This shaft brings the motor's power into the planetary gearbox of a hand strapping tool. Positions are from its inner end.
- At 0 to 9 mm it drives four planets of module 1 with 15 teeth, centred 15 mm from the axis.
- Two ball bearings, 10 x 19 x 5 mm, sit side by side at 14.15 to 24.15 mm. They go on from the outer end and need a stop on the inner side.
- A gear 7 mm wide sits at 27.65 to 34.65 mm. Its bore is 10 mm with two flats, 8 mm apart, and a 0.9 mm clip for a 7 mm groove keeps it on.
- Torque is 3 N m, speed up to 6,100 rpm, in grease.
- The outer gear must come off for service.

We need 1,000 a year.

Four planets at a radius of 15 mm call for a sun of 15 teeth. I cut it directly on the shaft, because a separate sun would need a joint in a gear whose root is only 12.5 mm across.

Next to the teeth comes a collar of 12 mm. It lies just under the tooth roots, so the hob can run out over it, and it gives the bearings a shoulder 1 mm high. From there to the end the shaft is 10 mm, ground to 10.01 for a light press in the bearings. Two milled flats, 8 mm apart, drive the outer gear, and the clip's groove lies just beyond that gear.

The steel is 16MnCr5, case-hardened for the teeth. The load is small: 3 N m at 7.5 mm is 400 N, or 100 N for each planet. The planets' side forces cancel, so the two bearings carry mainly the outer gear's.

CAD program (CadQuery, mm):

```python
"""Input shaft."""

from math import acos, cos, degrees, pi, radians, sin, tan
import cadquery as cq


def polar(r, angle, about=(0, 0)):
    return about[0] + r * cos(radians(angle)), about[1] + r * sin(radians(angle))


PRESS = 0.02
BACKLASH = 0.1
GEAR_W = 7
PLATE_X = 113
PLATE_T = 8
GEAR_X = PLATE_X + PLATE_T + 0.5
SPIGOT_L = 10
LID_X = PLATE_X - SPIGOT_L
STAGE_TEETH = 15
STAGE_W = 9
STAGE_GAP = 0.15
LID_PILOT = (24, 6)
LID_BEARING = (10, 19, 5)
LID_SEAT = SPIGOT_L + LID_PILOT[1] - 1
INPUT_D, INPUT_FLATS, INPUT_COLLAR = LID_BEARING[0], 8, LID_SEAT - 2 * LID_BEARING[2]


def flank(teeth, root, tip, thicker):
    """Radius and angle of three points on an involute of module 1, 20 degrees."""
    base = teeth / 2 * cos(radians(20))
    involute = lambda r: tan(acos(base / r)) - acos(base / r)
    low = max(root, base)
    return [(r, degrees((pi / 2 + thicker) / teeth + involute(teeth / 2) - involute(r))) for r in (low, (low + tip) / 2, tip)]


def gear(teeth, width):
    root = teeth / 2 - 1.25
    side = flank(teeth, root, teeth / 2 + 1, -BACKLASH)
    low, w = side[0]
    profile = cq.Workplane("XY").moveTo(*polar(low, -w))
    for k in range(teeth):
        a, b = 360 * k / teeth, 360 * (k + 1) / teeth
        up, down = [polar(r, a - t) for r, t in side], [polar(r, a + t) for r, t in side[::-1]]
        profile = (
            profile.threePointArc(up[1], up[2])
            .threePointArc(polar(side[-1][0], a), down[0])
            .threePointArc(down[1], down[2])
            .lineTo(*polar(root, a + w))
            .lineTo(*polar(root, b - w))
            .lineTo(*polar(low, b - w))
        )
    return profile.close().extrude(width)


INPUT_STEPS = [(STAGE_TEETH + 2, STAGE_W), (12, INPUT_COLLAR + STAGE_GAP), (INPUT_D + PRESS / 2, GEAR_X - LID_X - INPUT_COLLAR + GEAR_W + 2.5)]

end = sum(length for _, length in INPUT_STEPS)
seat = end - GEAR_W - 2.5
collar_d, collar_l = INPUT_STEPS[1]
shaft_d = INPUT_STEPS[2][0]
shoulder = STAGE_W + collar_l

collar = cq.Workplane("XY", origin=(0, 0, STAGE_W)).circle(collar_d / 2).extrude(collar_l)
journal = cq.Workplane("XY", origin=(0, 0, shoulder)).circle(shaft_d / 2).extrude(seat - shoulder)
two_flats = (
    cq.Workplane("XY", origin=(0, 0, seat))
    .circle(INPUT_D / 2)
    .extrude(end - seat)
    .intersect(cq.Workplane("XY").rect(INPUT_FLATS, 2 * INPUT_D).extrude(end + 1))
)
groove = (
    cq.Workplane("XY", origin=(0, 0, seat + GEAR_W + 0.1))
    .circle(INPUT_D)
    .circle(3.5)
    .extrude(1.1)
)

result = gear(STAGE_TEETH, STAGE_W).union(collar).union(journal).union(two_flats).cut(groove)
```
